- Closes the underside of a drone's hollow rotor arm, and works its latch spring and leg.
- Datum: the arm's hinge shaft; x along the arm, z up.
- The arm, with 1.6 mm walls, is open below from x = 12.4 to 212. It is about 46 mm wide at x = 12.4, 26 mm at mid-length and 22 mm at its neck, x = 195. Its edge lies at z = 10.2 near the root, climbs in a curve to 23 at x = 27 and 26.5 at x = 38, and falls again beyond x = 191.
- A latch pivots at x = -11, z = 33.5. Its button rests on a spring of 6 mm outside and 4.8 mm inside diameter at x = 17.5, which needs a seat at z = 18.5. A peg under the button reaches down inside the coil to z = 28.5. The button must stop after 10°.
- Three 1.8 mm leads and a thinner one pass beside the spring.
- As the arm rises, the cover pushes a tooth of the leg's carrier at x = 2.6, z = 8.5 to 10, with up to 10 N. It reaches the tooth between the arm's hinge fingers, which stand 34.6 mm apart.
- Folded, the arm points 85° below level and the leg 80°. The cover then keeps the leg against its stop, by the carrier's flat back, 6.5 mm from the shaft's axis.
- Water must drain from the root.
- Four per aircraft, 1,600 a year.

A plain lid would leave the spring seat, button stop and leg pusher as loose pieces. Moulding puts all of them on the cover. It is glass-filled nylon, stiff enough for the pusher.

The belly is a curved skin of about 1.6 mm that follows the arm's edge. From x = 32 outward a tongue rises 1.6 mm inside the arm's wall, which locates the cover and gives the glue its area.

A boss carries the spring at z = 18.5. From it a 4.4 mm peg rises inside the coil to z = 23.3, guides the spring and stops the button at 10°. A wall on each side keeps the leads from under the button.

At the root a lip 1.7 mm thick and 34 mm wide reaches back to x = 2.6 and pushes the tooth end-on, so it is hardly bent. A 2.5 mm hole through it drains the root. Two heels under it, down to z = 7.8, keep the folded leg against its stop.

CAD program (build123d, mm):

```python
"""Arm cover."""

import math
from functools import cache
from build123d import *

ADD, CUT, KEEP = Mode.ADD, Mode.SUBTRACT, Mode.INTERSECT
SIDES = (1, -1)
HINGE_R = 81
ROTOR_R = 320
MOTOR_X = ROTOR_R - HINGE_R
ARM_FOLD = 85
LEG_FOLD = 38
LATCH_PRESS = 10
LEG_DROP = 42  # the carrier points so far below level
ARM_WALL = 1.6
LIP_X = 12.4
LIP_Z = 10.2
FINGER_Y = 17.3
HEAD_R = 26.5
HEAD_RIM = 19.5
BOOM_PLAN = ((9.8, 25.6, 0), (21, 15.4, 19), (MOTOR_X - 34, 10.6, 42), (MOTOR_X - 9, HEAD_R, 26), (MOTOR_X + 12, HEAD_R, 28), (MOTOR_X + 32, 7, 15))  # x, half width, blend
BOOM_ROOF = ((5, 27, 43.3, 30), (14, 24, 43.3, 22), (24, 18, 43.3, 11), (40, 16, 43.2, 8), (110, 14.5, 42.9, 6.5), (185, 12.5, 42.5, 5),
             (205, 16, 42.3, 4.2), (225, 27, 42.1, 3), (245, 28, 42, 3), (261, 27, 41.4, 3.4), (275, 24, 39.4, 4))  # x, half width, crest, fall to the edge
BOOM_RIM = ((LIP_X, LIP_Z, 0), (15, LIP_Z, 2), (27, 26.5, 26), (MOTOR_X - 42, 27.5, 30), (MOTOR_X - 24, HEAD_RIM, 18))  # x, z, blend
COVER_END, COVER_SAG, CATCH_LIP_X = MOTOR_X - 27, 2.2, 2.6
PIVOT_X = -11
PIVOT_Z = 33.5
SPRING_X = 17.5
SPRING_SEAT = 18.5
SPRING_D = 6
SPRING_PEG_Z, WIRE_GUIDE = PIVOT_Z - 5, (20, 28, 5.9, 7.5, 31)  # guide: from x, to x, from y, to y, top
CARRIER_R = 6.5


def tan(degrees):
    return math.tan(math.radians(degrees))


def anticlockwise(corners):
    corners = [(*c, 0)[:3] for c in corners]
    return corners if sum(a[0] * b[1] - b[0] * a[1] for a, b in zip(corners, corners[1:] + corners[:1])) > 0 else corners[::-1]


def bends(corners):
    """Each corner with its blend radius, the ways in and out, and the angle turned there."""
    corners = anticlockwise(corners)
    for before, (x, y, r), after in zip(corners[-1:] + corners, corners, corners[1:] + corners[:1]):
        here = Vector(x, y)
        into, out = (here - Vector(*before[:2])).normalized(), (Vector(*after[:2]) - here).normalized()
        yield here, r, into, out, math.atan2(into.cross(out).Z, into.dot(out))


def outline(corners):
    """A face from corners (x, y) or (x, y, blend radius)."""
    blends = []
    for here, r, into, out, turn in bends(corners):
        reach = r * abs(math.tan(turn / 2))
        middle = here + (out - into).normalized() * r * (1 / math.cos(turn / 2) - 1) if r else here
        blends.append((here - into * reach, middle, here + out * reach))
    edges = []
    for (start, middle, end), following in zip(blends, blends[1:] + blends[:1]):
        if (end - start).length > 1e-6:
            edges.append(Edge.make_three_point_arc(start, middle, end))
        edges.append(Edge.make_line(end, following[0]))
    return Face(Wire(edges))


def inset(corners, by):
    """The outline with every side moved inward."""
    moved = []
    for here, r, into, out, turn in bends(corners):
        p = here + Vector(-into.Y - out.Y, into.X + out.X) * (by / (1 + math.cos(turn)))
        moved.append((p.X, p.Y, r and max(r - by * math.copysign(1, turn), 0.2)))
    return moved


def between(rows, x):
    """The row at x, on curves that pass through the rows and never overshoot them."""
    rates = [[(v - u) / (b[0] - a[0]) for u, v in zip(a, b)] for a, b in zip(rows, rows[1:])]
    slopes = [rates[0], *([2 * p * q / (p + q) if p * q > 0 else 0 for p, q in zip(a, b)] for a, b in zip(rates, rates[1:])), rates[-1]]
    k = max(0, min(sum(r[0] <= x for r in rows) - 1, len(rows) - 2))
    h = rows[k + 1][0] - rows[k][0]
    t = (x - rows[k][0]) / h
    return [(1 + 2 * t) * (1 - t) ** 2 * a + t * (1 - t) ** 2 * h * p + t * t * (3 - 2 * t) * b + t * t * (t - 1) * h * q
            for a, b, p, q in zip(rows[k], rows[k + 1], slopes[k], slopes[k + 1])]


def steps(start, end, count):
    return [start + (end - start) * k / count for k in range(count + 1)]


class Slab(BasePartObject):
    """An outline drawn out from level a to level b of a plane, narrowing by its draft."""

    def __init__(self, corners, a, b, draft=0, on=Plane.XY, mode=ADD):
        first = outline(corners).moved(Pos(0, 0, a))
        if draft:
            last = outline(inset(corners, abs(b - a) * tan(draft))).moved(Pos(0, 0, b))
            solid = Solid.make_loft([first.outer_wire(), last.outer_wire()], ruled=True)
        else:
            solid = Solid.extrude(first, (0, 0, b - a))
        super().__init__(solid.moved(on.location), mode=mode)


class Pad(Slab):
    """A block between two x, two y and two levels, with draft and round corners."""

    def __init__(self, x0, x1, y0, y1, a, b, draft=0, r=0, on=Plane.XY, mode=ADD):
        super().__init__([(x0, y0, r), (x1, y0, r), (x1, y1, r), (x0, y1, r)], a, b, draft, on, mode)


class Peg(BasePartObject):
    """A boss or hole of diameter d at level a, narrowing by its draft toward level b."""

    def __init__(self, d, a, b, draft=0, at=(0, 0), on=Plane.XY, mode=ADD):
        foot, h = Plane((*at, a), z_dir=(0, 0, b - a)), abs(b - a)
        solid = Solid.make_cone(d / 2, d / 2 - h * tan(draft), h, foot) if draft else Solid.make_cylinder(d / 2, h, foot)
        super().__init__(solid.moved(on.location), mode=mode)


SIDE_VIEW = Plane.XZ


@cache
def boom_plan(wall=0):
    half = [(BOOM_PLAN[0][0] - 3 * bool(wall), BOOM_PLAN[0][1] + 2.7 * bool(wall), 0), *BOOM_PLAN[1:]]
    return inset(half + [(x, -y, r) for x, y, r in half[::-1]], wall)


def under_rim(lift=0, start=LIP_X):
    """The side view of all that lies under the seam between arm and cover."""
    rim = [(start, LIP_Z), *BOOM_RIM[1:], (MOTOR_X + 90, HEAD_RIM)]
    return [(x, z + lift, *r) for x, z, *r in rim] + [(MOTOR_X + 90, -60), (start, -60)]


@cache
def belly(lift=0):
    """All that lies above the arm's rounded underside."""
    rim = {edge: edge.bounding_box() for edge in outline(under_rim()).edges()}
    sections = []
    for x in steps(LIP_X - 4, COVER_END + 4, 42):
        upright = Axis((max(x, LIP_X + 0.1), 0, 0), (0, 1, 0))
        z = max(p.Y for edge, box in rim.items() if box.min.X <= upright.position.X <= box.max.X for p in edge.find_intersection_points(upright))
        half = between(BOOM_ROOF, x)[1] + 2
        steep = 1 + 0.6 * max(0, 1 - abs(x - 20) / 12)
        sag = COVER_SAG * min(1, max(0, x - LIP_X) / 30) + 0.3
        edge, low = z + (lift - 1.3) * steep, z + (lift - 1.3) * steep - sag * 4 / 3
        curve = Edge.make_bezier((x, -half, edge), (x, -0.6 * half, low), (x, 0.6 * half, low), (x, half, edge))
        sections.append(Wire([curve, *Wire.make_polygon([(x, half, edge), (x, half + 9, 45), (x, -half - 9, 45), (x, -half, edge)], close=False).edges()]))
    return Solid.make_loft(sections)


@cache
def make_arm_cover():
    with BuildPart() as cover:
        Slab(boom_plan(0.45), 0, 40)
        add(belly(), mode=KEEP)
        with BuildPart(mode=KEEP) as under:
            Slab(under_rim(start=0), -40, 40, on=SIDE_VIEW)
            with BuildPart() as tongue:  # stands inside the arm's wall, and takes the glue
                Slab(under_rim(1.6, 0), -40, 40, on=SIDE_VIEW)
                Slab(boom_plan(ARM_WALL + 0.7), 0, 40, mode=KEEP)
                Pad(LIP_X + 20, 300, -40, 40, 0, 40, mode=KEEP)
        with BuildPart(mode=CUT):
            Slab(boom_plan(ARM_WALL + 1.9), 0, 40)
            add(belly(1.6), mode=KEEP)
        Pad(LIP_X + 0.05, COVER_END, -40, 40, 0, 40, mode=KEEP)
        Pad(CATCH_LIP_X, LIP_X + 1.5, -FINGER_Y + 0.4, FINGER_Y - 0.4, LIP_Z - 1.7, LIP_Z)  # lip: lifts the leg carrier by its tooth
        for s in SIDES:  # heels: they press the folded leg against its stop
            Pad(LIP_X - 1.5, LIP_X + 1, s * 7, s * 13, LIP_Z - 1, CARRIER_R + 0.1 + (LIP_X + 1) * tan(ARM_FOLD - LEG_FOLD - LEG_DROP), 2)
        with BuildPart() as seat:
            Peg(SPRING_D + 1.2, 8, SPRING_SEAT, 1, at=(SPRING_X, 0))
            x0, x1, y0, y1, top = WIRE_GUIDE
            for s in SIDES:  # they keep the leads from under the button
                Pad(x0, x1, s * y0, s * y1, 12, top, 0.6)
            add(belly(0.8), mode=KEEP)
        Peg(SPRING_D - 1.6, SPRING_SEAT, SPRING_PEG_Z - (SPRING_X + 1 - PIVOT_X) * tan(LATCH_PRESS), 3, at=(SPRING_X, 0))  # guides the spring and stops the button
        Peg(3.4, 5, SPRING_SEAT - 1.5, 1, at=(SPRING_X, 0), mode=CUT)
        Peg(2.5, 5, 12, at=(6, 0), mode=CUT)  # drain
    return cover.part


result = make_arm_cover()
```
